- Carries drive from a reduction pulley near a machine's middle to the belt on its left side, and through a clamp coupling to a second shaft on the right.
- Positions from the left end: drive pulley, belt centre at 25 mm, set screw at 6; ball bearings centred at 67 and 672; locating collar at 81; reduction pulley and its set screw at 703; coupling from 726 onward.
- All bores are 20 mm. Bearings and pulleys are threaded on from the ends.
- The second shaft starts at 763 mm. With the coupling slid aside, a new belt needs an 8 mm gap.
- Loads: 540 N belt pull at the left pulley; 10.3 N m peak at the reduction pulley, half going each way; 600 rpm.
- 120 a year.

Everything is threaded on from the ends, so the shaft has one diameter all along and no shoulders. The collar, against the inner side of the left bearing, keeps it from moving left; a like collar on the second shaft, through the coupling, keeps it from moving right. Its length is 763 - 8 = 755 mm, which keeps the gap for the belt.

C45 bar is cut, chamfered 1 mm at both ends and ground centreless to 19.96 mm. The 0.04 mm of play lets bearings and pulleys slide along it without a press. Once the shaft is aligned, retaining compound bonds the bearings' inner rings to it; left loose, they would creep and wear it.

The worst bending is at the left bearing: 540 N x 42 mm = 22.7 N m, or 29 MPa in a 20 mm shaft. Strength is ample; the diameter serves stiffness in twist.

Two flats, 16 mm long and about 0.5 mm deep, lie under the pulleys' set screws. They stop the screws slipping, and keep their burrs below the surface so that the pulleys still come off.

CAD program (CadQuery, mm):

```python
"""Cross shaft, along z. The origin is at its middle, and its left end at z = -377.5.

X_BELT_X, WHEEL_X and COUPLING_X are measured from the machine's middle, which lies 687 from the left end.
"""

import cadquery as cq

LEAD_IN = 0.5


def row(count, pitch, middle=0):
    return [middle + (k - (count - 1) / 2) * pitch for k in range(count)]


X_BELT_W = 25
PULLEY_RIM = 2
DRIVE_HUB = 9
STAGE_PLANE = 21  # from the motor's face to the middle of its belt
B6204 = (20, 47, 14)
FLAT = 0.5  # depth of the flats under the set screws
SHAFT_PLAY = 0.04
X_BELT_X = 662
SHAFT_L = 2 * (X_BELT_X + X_BELT_W / 2 + PULLEY_RIM + DRIVE_HUB + 1.5)
MOTOR_PLATE_T = 10
WHEEL_X = STAGE_PLANE - MOTOR_PLATE_T / 2
SHAFT_FLATS, SHAFT_FLAT_L = [WHEEL_X, *row(2, SHAFT_L - 16)], 16
COUPLING_X = 72
COUPLING_GAP = 8
SHAFT_SPANS = {-1: (-SHAFT_L / 2, COUPLING_X - COUPLING_GAP / 2), 1: (COUPLING_X + COUPLING_GAP / 2, SHAFT_L / 2)}


def flats(d, places, length):
    return (
        cq.Workplane("XY")
        .pushPoints([(d / 2 - FLAT, 0, z) for z in places])
        .box(d / 2 + FLAT, d, length, centered=(False, True, True))
    )


def shaft_sizes(side):
    """The length of the shaft on that side of the coupling, and its flats from its middle."""
    start, end = SHAFT_SPANS[side]
    return end - start, [x - (start + end) / 2 for x in SHAFT_FLATS if start < x < end]


side = -1

length, places = shaft_sizes(side)
shaft = (
    cq.Workplane("XY")
    .circle((B6204[0] - SHAFT_PLAY) / 2)
    .extrude(length / 2, both=True)
    .faces("<Z or >Z")
    .edges()
    .chamfer(2 * LEAD_IN)
    .cut(flats(B6204[0], places, SHAFT_FLAT_L))
)

result = shaft
```
